Design the pinion for a small brushless motor in a servo. All heights are in mm above the motor's mounting face.

- Motor shaft: 1.00 across, plain, ending at 2.2. The motor's pilot ends at 0.6.
- Mating wheel: aluminium, 50 teeth, module 0.3, profile shift -0.4, 20 degrees, centres 9.0, height 1.0 to 1.7. Ratio 10:50.
- The motor is fitted from below with its pinion already on, through a hole 4.5 across.
- A fixed roof lies at 2.5.
- Torque 8.2 mN m at stall; 38,100 rpm unloaded; frequent reversing.
- Greased, closed case.

Quantity: 2,000 a year.

With a plain shaft of 1 mm, the grip decides the length. The pinion runs from 0.7 to 2.2 mm, just clear of the pilot and flush with the shaft's end: 1.5 mm of seat. At a friction of 0.1, holding 8.2 N mm takes 8.2 / (π×1.0×1.5×0.1×0.5) = 35 MPa on the bore. A reamed hole of 0.99 mm, 0.01 mm under the shaft, presses harder than that.

The tooth force is only 8.2 / 1.5 = 5.5 N, so brass is strong enough. It turns and hobs easily at this size and needs no hardening.

Ten teeth of module 0.3 take a profile shift of +0.4, which thickens their roots and matches the wheel's -0.4 at 9.0 mm centres. The tips are 3.84 mm across and pass the 4.5 mm hole with 0.33 mm a side. Between bore and root 0.75 mm of metal remains. The teeth reach past the wheel on both sides, so its height need not be exact.

The part in OpenSCAD (millimetres):

```openscad
// Motor pinion. z = 0 is its lower face, 0.7 above the motor's mounting face.

$fn = 96;
eps = 0.01;

STAGE_1 = [0.3, 10, 50, 0.4];  // module, pinion teeth, wheel teeth, shift
PRESSURE_ANGLE = 20;
BACKLASH = 0.015;  // each gear's teeth are so much thinner
LIGHT_PRESS = 0.01;
PINION_L = 1.5;
MOTOR_SHAFT_D = 1;
ARC_STEPS = 8;

function polar(radius, degrees) = radius * [cos(degrees), sin(degrees)];

// A gear is [module, teeth, shift]
function pinion(stage) = [stage[0], stage[1], stage[3]];

function tip_d(gear) = gear[0] * (gear[1] + 2 + 2 * gear[2]);

function root_d(gear) = gear[0] * (gear[1] - 2.5 + 2 * gear[2]);

// Half the angle that an involute tooth spans at this radius.
function half_tooth(gear, radius, thinner) =
    let (
        pitch_d = gear[0] * gear[1],
        roll = acos(min(1, pitch_d / 2 * cos(PRESSURE_ANGLE) / radius)),
        thickness = gear[0] * (PI / 2 + 2 * gear[2] * tan(PRESSURE_ANGLE)) - thinner
    )
    (thickness / pitch_d + tan(PRESSURE_ANGLE) - tan(roll)) * 180 / PI - PRESSURE_ANGLE + roll;

// Points of the arc from a through b to c, without c itself; under half a turn
function three_point_arc(a, b, c) =
    let (
        u = b - a,
        v = c - a,
        centre = a + [v.y * (u * u) - u.y * (v * v), u.x * (v * v) - v.x * (u * u)] / (2 * cross(u, v)),
        start = atan2(a.y - centre.y, a.x - centre.x),
        turn = atan2(c.y - centre.y, c.x - centre.x) - start,
        sweep = turn - 360 * round(turn / 360)
    )
    [for (i = [0 : ARC_STEPS - 1]) centre + polar(norm(a - centre), start + sweep * i / ARC_STEPS)];

module gear_plan(gear, thinner = BACKLASH) {
    // Each flank is an arc through three points of its involute
    low = root_d(gear) / 2;
    high = tip_d(gear) / 2;
    pitch = 360 / gear[1];
    radii = [low, (low + high) / 2, high];
    half = [for (r = radii) half_tooth(gear, r, thinner)];

    polygon([
        for (k = [0 : gear[1] - 1])
            let (
                rising = [for (i = [0 : 2]) polar(radii[i], k * pitch - half[i])],
                falling = [for (i = [2 : -1 : 0]) polar(radii[i], k * pitch + half[i])]
            )
            each concat(
                three_point_arc(rising[0], rising[1], rising[2]),
                three_point_arc(rising[2], polar(high, k * pitch), falling[0]),
                three_point_arc(falling[0], falling[1], falling[2]),
                three_point_arc(falling[2], polar(low, (k + 0.5) * pitch), polar(low, (k + 1) * pitch - half[0]))
            )
    ]);
}

difference() {
    linear_extrude(PINION_L)
        gear_plan(pinion(STAGE_1));
    translate([0, 0, -eps])
        cylinder(h = PINION_L + 2 * eps, d = MOTOR_SHAFT_D - LIGHT_PRESS);
}
```
